Design the front cover that closes a servo's gear room and holds the front ends of its shafts. Measure heights from the joint face and distances from the output axis. The case below is 40 x 20 mm, centred 10.1 mm from the axis, with 2 mm screws on a 35 x 15 mm pattern; their heads are 1.4 mm high. A lip on the case, 37.56 x 17.56 mm outside and 1 mm high, enters the cover and locates it. A bracket lies on the front at 12 mm, held by three M2 screws 4 mm deep, on a 6.9 mm radius about a point at 20.3 mm. Two more M2 screws, 2 mm deep, steady a bracket at 7.1 mm, 7.4 mm to each side of the centre line. On the axis is a 10 x 3 mm bearing, from 9.5 to 12.5, carrying 160 N, and 300 N when the output is driven against a stop; the horn starts at 14.3. Bushes 2 mm long start at 9.2: 5 mm across at 10.8 mm, taking 210 N, and 4 mm across at 19.8 mm. The output carries a 16.9 mm wheel, from 1.3 to 6.4, and on it a 4.3 mm wide lug, 8.5 mm in radius, between heights 6.4 and 8.9, which must be stopped at ±95° from pointing straight away from the bushes, against 1.89 N m. A 14.9 mm wheel turns about the 10.8 mm position, up to 8.8. We need 50,000 a year.

The bearing ends 0.5 mm beyond the bracket face, so a boss 1.5 mm high covers it and stays clear of the horn. Nothing else stands above the front face.

Injection-moulded PA6-GF30 suits a shell with three seats and many bosses, all drawn one way. Side walls are 1.2 mm and the front is 1.8 mm. The seats are 9.95, 4.945 and 3.955 mm, so bearing and bushes press in, and a 1.2 mm rib ties their bosses together.

Two ribs, 3.2 mm thick, stop the lug. They run from the side walls to the bearing boss, and are cut back round the neighbouring wheel. The lug meets them over about 3.4 x 2.1 mm at a mean radius of 6.45 mm: 1,890 / 6.45 = 293 N, or 41 MPa.

The three main bracket holes are 1.6 mm pilots, 5 mm deep, in bosses that hang from the ceiling. The two side holes are only 2.1 mm deep, as the 14.9 mm wheel runs under their bosses. Open corner recesses, 1.8 mm deep, keep the cover screws' heads below the face.

CAD program (CadQuery, mm):

```python
"""Gear cover. z = 0 is the rear face of the case, so the joint face is at z = 28; x = 0 is the middle of the case, so the output axis is at x = 10.1."""

import math
import cadquery as cq

LENGTH, WIDTH, HEIGHT = 40, 20, 40  # length and width at the front seam
FRONT_SEAM = 28
DRAFT, COVER_DRAFT = 0.5, 1
SLOPE = math.tan(math.radians(DRAFT))
CORNER_R = 1.4
FRONT_CHAMFER = 0.8
WALL = 1.2
FRONT_WALL = 1.8
SKIN = 0.8
REGISTER_PLAY = 0.02
LEAD_IN, INSIDE_R, FLOOR_R = 0.3, 0.4, 0.3
OUTPUT_X = 10.1
BOSS_D, BOSS_TOP_D, BOSS_HEIGHT, BOSS_ROUND = 13.4, 12.5, 1.5, 0.3
DIMPLE_X, DIMPLE_D, DIMPLE_DEPTH, DIMPLE_PIP_D = -5.6, 2.5, 0.3, 0.9
SCREW_X, SCREW_Y, SCREW_HOLE = 17.5, 7.5, 2.1
RECESS_R, RECESS_DEPTH = 2.3, 1.8
COLUMN_R = 1.9
CORNERS = [(sx * SCREW_X, sy * SCREW_Y) for sx in (-1, 1) for sy in (-1, 1)]
BRACKET_X, BRACKET_R, BRACKET_PILOT = -10.2, 6.9, 1.6
BRACKET_HOLES = [(BRACKET_X, BRACKET_R), (BRACKET_X, -BRACKET_R), (BRACKET_X - BRACKET_R, 0)]
SIDE_HOLES = [(3, 7.4), (3, -7.4)]
BRACKET_DEPTH, SIDE_DEPTH, BRACKET_BOSS_D = 5, 2.1, 3.6
CENTRES = 9
OUTPUT_CENTRES = 10.8
THIRD_WHEEL = (0.4, 35, 0.09)  # module, teeth, shift
MIDDLE_X = OUTPUT_X - OUTPUT_CENTRES
MOTOR_X = MIDDLE_X - CENTRES
PIN_BUSH, SHORT_BUSH = (5, 0.055), (4, 0.045)  # diameter, grip
GEAR_CLEARANCE = 0.35
BUSH_LENGTH = 2
BUSH_PROUD = 0.1
BEARING_GRIP = 0.05
COVER_BUSH_Z = HEIGHT - SKIN - BUSH_LENGTH
UPPER_BEARING_D, UPPER_BEARING_WIDTH = 10, 3
UPPER_BEARING_Z = 37.5
UPPER_RELIEF_D = 8.4
RELIEF_DEPTH = 0.2
SHAFT_HOLE_D = 6.2
STOP_ANGLE = 95
LUG_WIDTH = 4.3
STOP_RIB, STOP_RIB_Z = 3.2, 34.8


def level(z, x=0, y=0):
    return cq.Workplane("XY", origin=(x, y, z))


def drafted(sketch, z, amount, angle=DRAFT):
    """A sketch at height z drawn out along z; it narrows as it goes."""
    return level(z).placeSketch(sketch).extrude(amount, taper=angle)


def cone(x, y, z, r1, r2, height):
    """A cone from r1 at z to r2 at z + height; a negative height points it down."""
    direction = cq.Vector(0, 0, math.copysign(1, height))
    return cq.Workplane(obj=cq.Solid.makeCone(r1, r2, abs(height), cq.Vector(x, y, z), direction))


def tip_r(module, teeth, shift):
    return module * (teeth / 2 + 1 + shift)


def block_centres(r):
    """Blocks of 4r on these centres reach r inward from the screws, and out past the corners."""
    return [(sx * (SCREW_X + r), sy * (SCREW_Y + r)) for sx in (-1, 1) for sy in (-1, 1)]


def room_outline(inset, column, inside_r=INSIDE_R):
    """The room inside the walls, between the four screw columns."""
    column_corners = cq.selectors.BoxSelector((-SCREW_X, -SCREW_Y, -1), (SCREW_X, SCREW_Y, 1))
    return (
        cq.Sketch()
        .rect(LENGTH - 2 * inset, WIDTH - 2 * inset)
        .push(block_centres(column))
        .rect(4 * column, 4 * column, mode="s")
        .reset()
        .vertices(-column_corners)
        .fillet(inside_r)
        .reset()
        .vertices(column_corners)
        .fillet(column)
        .reset()
    )


def seat(x, z, d, depth):
    """The room for a part that is pushed in along +z, with its lead-in."""
    lead_in = cone(x, 0, z, d / 2 + LEAD_IN * math.tan(math.radians(30)), d / 2, LEAD_IN)
    return level(z, x).circle(d / 2).extrude(depth).union(lead_in)


ceiling, pad_z, seat_top = HEIGHT - FRONT_WALL, COVER_BUSH_Z + BUSH_PROUD, UPPER_BEARING_Z + UPPER_BEARING_WIDTH
bushes = ((MIDDLE_X, PIN_BUSH), (MOTOR_X, SHORT_BUSH))

skin_outline = cq.Sketch().rect(LENGTH, WIDTH).vertices().fillet(CORNER_R).reset()
cover = (
    drafted(skin_outline, FRONT_SEAM, HEIGHT - FRONT_SEAM, COVER_DRAFT)
    .faces(">Z")
    .edges()
    .chamfer(FRONT_CHAMFER)
    .union(cone(OUTPUT_X, 0, HEIGHT, BOSS_D / 2, BOSS_TOP_D / 2, BOSS_HEIGHT))
    .faces(">Z")
    .edges()
    .fillet(BOSS_ROUND)
)

# Gear room; end wall and columns are relieved round the output wheel, and the corners fill out under the screw recesses
room_height = pad_z - FRONT_SEAM
wheel_r = WIDTH / 2 - WALL - REGISTER_PLAY
cover = cover.cut(drafted(room_outline(WALL, COLUMN_R - 0.05), FRONT_SEAM, room_height))
cover = cover.cut(cone(OUTPUT_X, 0, FRONT_SEAM, wheel_r, wheel_r - room_height * SLOPE, room_height))
pocket = drafted(room_outline(WALL + 0.6, RECESS_R + 0.9), pad_z, ceiling - pad_z)
cover = cover.cut(pocket.faces(">Z").edges().fillet(FLOOR_R))

# Bosses under the ceiling
bosses = (
    level(pad_z, (OUTPUT_X + MOTOR_X) / 2)
    .rect(OUTPUT_X - MOTOR_X, WALL)
    .extrude(FRONT_WALL)
    .union(level(pad_z, OUTPUT_X).circle(UPPER_BEARING_D / 2 + WALL).extrude(FRONT_WALL))
)
for x, (d, grip) in bushes:
    bosses = bosses.union(level(pad_z, x).circle(d / 2 + WALL).extrude(FRONT_WALL))
cover = cover.union(bosses)
for x, y in SIDE_HOLES:
    cover = cover.union(level(pad_z, x, y).circle(BRACKET_BOSS_D / 2).extrude(FRONT_WALL))
boss_length = BRACKET_DEPTH + SKIN - FRONT_WALL
boss_r = BRACKET_BOSS_D / 2 + 0.2
for x, y in BRACKET_HOLES:
    outward = (0, math.copysign(0.3, y)) if y else (-0.1, 0)
    cover = cover.union(
        cone(x + outward[0], y + outward[1], ceiling, boss_r, boss_r - boss_length * SLOPE, -boss_length)
    )

# Hard stops: the lug on the output gear meets each flat on. They are tied to the side walls and the bearing boss
stop_height = ceiling - STOP_RIB_Z
stop_length = WIDTH / 2 - WALL / 2  # ends inside the side wall
stop = (
    level(ceiling, OUTPUT_X)
    .transformed(rotate=(0, 0, STOP_ANGLE))
    .center(stop_length / 2, (LUG_WIDTH + STOP_RIB) / 2)
    .rect(stop_length, STOP_RIB)
    .extrude(-stop_height, taper=DRAFT)
)
for x, r in (
    (MIDDLE_X, tip_r(*THIRD_WHEEL) + GEAR_CLEARANCE),
    (OUTPUT_X, UPPER_BEARING_D / 2 + RELIEF_DEPTH),
):
    stop = stop.cut(cone(x, 0, ceiling, r, r + stop_height * SLOPE, -stop_height))
cover = cover.union(stop).union(stop.mirror("XZ"))

# Seats for the upper bearing and the two pin bushes
cover = (
    cover.cut(seat(OUTPUT_X, pad_z, UPPER_BEARING_D - BEARING_GRIP, seat_top - pad_z))
    .cut(level(seat_top, OUTPUT_X).circle(UPPER_RELIEF_D / 2).extrude(RELIEF_DEPTH))
    .cut(level(seat_top, OUTPUT_X).circle(SHAFT_HOLE_D / 2).extrude(BOSS_HEIGHT))
)
for x, (d, grip) in bushes:
    cover = cover.cut(seat(x, pad_z, d - grip, BUSH_LENGTH - BUSH_PROUD))

# Front face: open corner recesses, screw holes, bracket pilots, dimple
recesses = (
    cq.Sketch()
    .push(block_centres(RECESS_R))
    .rect(4 * RECESS_R, 4 * RECESS_R)
    .reset()
    .vertices()
    .fillet(RECESS_R)
    .reset()
)
cover = cover.cut(drafted(recesses, HEIGHT, -RECESS_DEPTH, 2 * DRAFT))
screw_depth = HEIGHT - RECESS_DEPTH - FRONT_SEAM
for x, y in CORNERS:
    cover = cover.cut(
        cone(x, y, FRONT_SEAM, SCREW_HOLE / 2 + screw_depth * SLOPE, SCREW_HOLE / 2, screw_depth)
    )
cover = (
    cover.copyWorkplane(level(HEIGHT))
    .pushPoints(BRACKET_HOLES)
    .cskHole(BRACKET_PILOT, BRACKET_PILOT + 0.3, 90, BRACKET_DEPTH)
    .copyWorkplane(level(HEIGHT))
    .pushPoints(SIDE_HOLES)
    .cskHole(BRACKET_PILOT, BRACKET_PILOT + 0.3, 90, SIDE_DEPTH)
    .cut(cone(DIMPLE_X, 0, HEIGHT, DIMPLE_D / 2, DIMPLE_D / 2 - DIMPLE_DEPTH, -DIMPLE_DEPTH))
    .union(cone(DIMPLE_X, 0, HEIGHT - DIMPLE_DEPTH, DIMPLE_PIP_D / 2, DIMPLE_PIP_D / 3, DIMPLE_DEPTH / 2))
)

result = cover
```
